- Keeps a robot's 230 g battery in its bay and covers the end that stands out of the back. Students open it for every charge.
- Datum: middle of the battery on the robot's flat back wall.
- Battery: 65.5 wide, 26.5 high, standing 12 mm out. On top of it a connector 15.8 wide stands out equally far and reaches 22 mm above the datum.
- Back wall, 2.2 mm thick: M3 threads 38.5 mm to each side at the datum's height; a 6.3 mm hole and a 6.3 x 7.5 mm slot 24 mm to each side, 21 mm up.
- A fan grille begins 45 mm to one side.
- With the robot on its back, up to 34 N rests on it.
- 150 a year, indoors.

The battery stands out, so the hatch is a cap and not a flat lid: 88 mm wide, which just misses the grille, and 14.2 mm deep. It is printed in PETG with its outer face down, and a 1 mm chamfer runs round that face. The hollow is 12 mm deep, so its 2.2 mm floor meets the battery's end and keeps it from sliding out. A second hollow, 22 mm wide, clears the connector.

Two 6 mm pegs, 2.5 mm long, drop into the wall's hole and slot and hold the cap in place while the screws are started. The screws' heads are sunk into the 3 mm floors of two wells. Short M3 x 8 screws are therefore enough in spite of the cap's depth.

The model, in CadQuery:

```python
"""Battery hatch. A cap over the battery's end, which keeps it in the bay.

x runs across the robot's back, y out of it and z up. The brief's datum lies at (0, BACK_Y, BATTERY_Z), which is (0, 57, 22.5).
"""

import cadquery as cq

M3_SINK_D = 6.72
M3_COARSE = 3.6  # ISO 273 coarse, where a screw joins two prints, whose holes stray from each other
LEAD_IN = 0.6
PILOT_D, PILOT_L = 6, 2.5  # printed pegs that locate the hatch
BACK_Y = 57
WALL = 2.2
BATTERY, BATTERY_Z = (65.5, 76, 26.5), 22.5  # three 21700 cells abreast, with their tabs, protection board and wrap
BATTERY_PROUD = 12
BAY_PLAY = 0.5
PLUG_WAY_W = 22
PLUG_WAY_TOP = 45.5
HATCH_W, HATCH_Z, HATCH_T, HATCH_SCREW_X, HATCH_PILOT_AT = 88, (4.5, 49), 3, 38.5, (24, 43.5)

HATCH_SEATS = [(s * HATCH_SCREW_X, 0) for s in (1, -1)]
HATCH_PILOTS = [(s * HATCH_PILOT_AT[0], HATCH_PILOT_AT[1]) for s in (1, -1)]


def block(width, z0, z1, depth, radius):
    """A block from the robot's back outwards, with its edges along y rounded."""
    return (
        cq.Workplane("XY", origin=(0, BACK_Y, z0))
        .box(width, depth, z1 - z0, centered=(True, False, False))
        .edges("|Y")
        .fillet(radius)
    )


def seat_plane(y):
    """Faces out of the robot's back, level with the screws."""
    return cq.Workplane(cq.Plane(origin=(0, y, BATTERY_Z), xDir=(1, 0, 0), normal=(0, 1, 0)))


bay = block(
    BATTERY[0] + 2 * BAY_PLAY,
    BATTERY_Z - BATTERY[2] / 2 - BAY_PLAY,
    BATTERY_Z + BATTERY[2] / 2 + BAY_PLAY,
    BATTERY_PROUD,
    1 + BAY_PLAY,
)

# Over the pack, for its plug, which comes out with it
plug_way = block(PLUG_WAY_W, BATTERY_Z, PLUG_WAY_TOP, BATTERY_PROUD, 2)

part = (
    block(HATCH_W, *HATCH_Z, BATTERY_PROUD + WALL, 5)
    .faces(">Y")
    .edges()
    .chamfer(1)
    .cut(bay)
    .cut(plug_way)
)

# Pegs with a lead-in
pilots = (
    cq.Workplane("XZ", origin=(0, BACK_Y + 0.5, 0))
    .pushPoints(HATCH_PILOTS)
    .circle(PILOT_D / 2)
    .extrude(PILOT_L + 0.5)
)
part = part.union(pilots).faces("<Y").edges().chamfer(LEAD_IN)

# For M3 ISO 10642 screws whose heads lie flush at HATCH_T
head_room = (
    seat_plane(BACK_Y + HATCH_T)
    .pushPoints(HATCH_SEATS)
    .circle((M3_SINK_D + 0.6) / 2)
    .extrude(BATTERY_PROUD + WALL - HATCH_T)
)
part = part.cut(head_room)
result = (
    part.copyWorkplane(seat_plane(BACK_Y + HATCH_T))
    .pushPoints(HATCH_SEATS)
    .cskHole(M3_COARSE, M3_SINK_D + 0.3, 90)
)
```
